The front leg of our ceiling vehicle, with a servo drive and an obstacle scanner on it, needs a flame-retardant cover. x is from the vehicle's middle (nose negative), y across, z up from the feet.

- Leg: x −228 to −238, edges at y −206 and 236, M4 threads in both edges at z 70, 220 and 375. Underside at z 7; two feet, y −155 to −115 and 145 to 185, reach the floor.
- The upper cover starts at z 600. Its corners: (−268, −210), (−406, −166), (−406, 188), (−244, 240), rounded 45 mm at the sides and 65 mm at the nose.
- Scanner: axis x −368, y 15; it looks out at z 172, 70° each way, through a glued pane.
- Drive: y −9 to 39, z 405 to 555, cooled by convection.
- The pod passes at x −210.

It is wiped with alcohol. 300 a year; we have no injection moulding.

At 300 a year and without injection moulding, a shell 450 mm wide, 595 mm high and 185 mm deep is vacuum formed. ABS V0 meets the fire demand. The hollow tool needs 1° of draft along x, on the sides and the sole; the wall is 3 mm.

The shell continues the upper cover's outline and stops 1.5 mm under it, so the two never press on each other. It stands 1 mm off the leg's edges. Its six screw holes are 6.2 mm, wide enough for metal sleeves that take the screws' clamping instead of the plastic.

The scanner's opening is 210 × 36 mm. The outer face lies 38 mm before its axis, so 70° needs 38 × tan 70° = 104 mm each way. The nose is flat there, and the pane can lie against it.

Twenty-four slots of 50 × 6 mm face the drive and give about 70 cm² for air.

The sole ends 3 mm above the floor. Notches 8 mm longer than the feet at each end let these through, so the vehicle never stands on plastic.

The model, in CadQuery:

```python
"""Front cover."""

import math
import cadquery as cq

SLEEVE_HOLE = {3: 4.6, 4: 6.2, 5: 7.1}
LEG_X, LEG_T, LEG_Z = 228, 10, 7  # inner face
FOOT_Y, FOOT_L = (-135, 165), 40  # off the rail it stands on these, with the covers clear
LEG_MID = LEG_X + LEG_T / 2
LEG_NEAR, LEG_FAR = -206, 236
DRIVE_Y = 15
DRIVE_Z = 480
SCANNER_Y = 15
SCANNER_Z = 120
PANE_HALF, PANE_Z = (105, 18), SCANNER_Z + 52
WALL = 3
COVER_PLAY = 1
SEAM_Z = 600
SEAM = 1.5
FOOT_R = 35
SOLE_Z, FOOT_NOTCH_X = LEG_Z - COVER_PLAY - WALL, LEG_X + LEG_T + 2
DRAFT = 1  # degrees; the cover is formed in a hollow tool
LEAN = math.tan(math.radians(DRAFT))
BODY_FRONT, BODY_NEAR, BODY_FAR = -406, LEG_NEAR - WALL - COVER_PLAY, LEG_FAR + WALL + COVER_PLAY
LEG_COVER_X = 221
LEG_COVER_SCREW_Z = (70, 220, 375)


def flank(x, y):
    """A corner on a side of the body, with the side's draft along x."""
    return (x, y - math.copysign(LEAN, y) * (abs(x) - LEG_X))


def lower_body(wall, top=SEAM_Z - SEAM):
    """The outside of a leg's cover, or with its wall the room in it. Its sides and sole have their draft along x."""
    inner_x = 60 - LEG_COVER_X
    outline = (
        cq.Workplane("XY", origin=(0, 0, wall - 2))
        .polyline([
            flank(inner_x, BODY_NEAR),
            flank(inner_x, BODY_FAR),
            flank(-244, BODY_FAR),
            (BODY_FRONT, 188),
            (BODY_FRONT, -166),
            flank(-268, BODY_NEAR),
        ])
        .close()
    )
    if wall:
        outline = outline.offset2D(-wall, "intersection")

    body = outline.extrude(top - (wall - 2))
    body = (
        body.edges("|Z")
        .edges(cq.selectors.BoxSelector((-300, -300, -10), (-200, 300, SEAM_Z)))
        .fillet(45 - wall)
    )
    body = body.edges("|Z and <X").fillet(65 - wall)

    def sole(x):
        return (x, SOLE_Z + wall - LEAN * (x + LEG_COVER_X))

    under = (
        cq.Workplane("XZ")
        .polyline([(0, -50), sole(0), sole(-500), (-500, -50)])
        .close()
        .extrude(2 * BODY_FAR, both=True)
    )
    return body.cut(under).faces("<Z").edges("not >X").fillet(FOOT_R - wall)


# The body's outline carried down round a leg
cover = lower_body(0).cut(lower_body(WALL))
cover = cover.cut(
    cq.Workplane("XY", origin=(-LEG_COVER_X, 0, -1))
    .box(LEG_COVER_X, 4 * BODY_FAR, SEAM_Z + 1, centered=(False, True, False))
)

screw_holes = (
    cq.Workplane("XZ")
    .pushPoints([(-LEG_MID, z) for z in LEG_COVER_SCREW_Z])
    .circle(SLEEVE_HOLE[4] / 2)
    .extrude(2 * BODY_FAR, both=True)
)
cover = cover.cut(screw_holes)

vents = (
    cq.Workplane("YZ", origin=(BODY_FRONT - WALL, DRIVE_Y, DRIVE_Z))
    .rarray(60, 14, 3, 8)
    .slot2D(50, 6)
    .extrude(2 * WALL)
)
cover = cover.cut(vents)

foot_notches = (
    cq.Workplane("XY")
    .pushPoints([(0, y) for y in FOOT_Y])
    .rect(2 * FOOT_NOTCH_X, FOOT_L + 2 * 8)
    .extrude(2 * LEG_Z)
)
cover = cover.cut(foot_notches)

pane = (
    cq.Workplane("YZ", origin=(BODY_FRONT - WALL, SCANNER_Y, PANE_Z))
    .rect(2 * PANE_HALF[0], 2 * PANE_HALF[1])
    .extrude(2 * WALL)
    .edges("|X")
    .fillet(10)
)
result = cover.cut(pane)
```
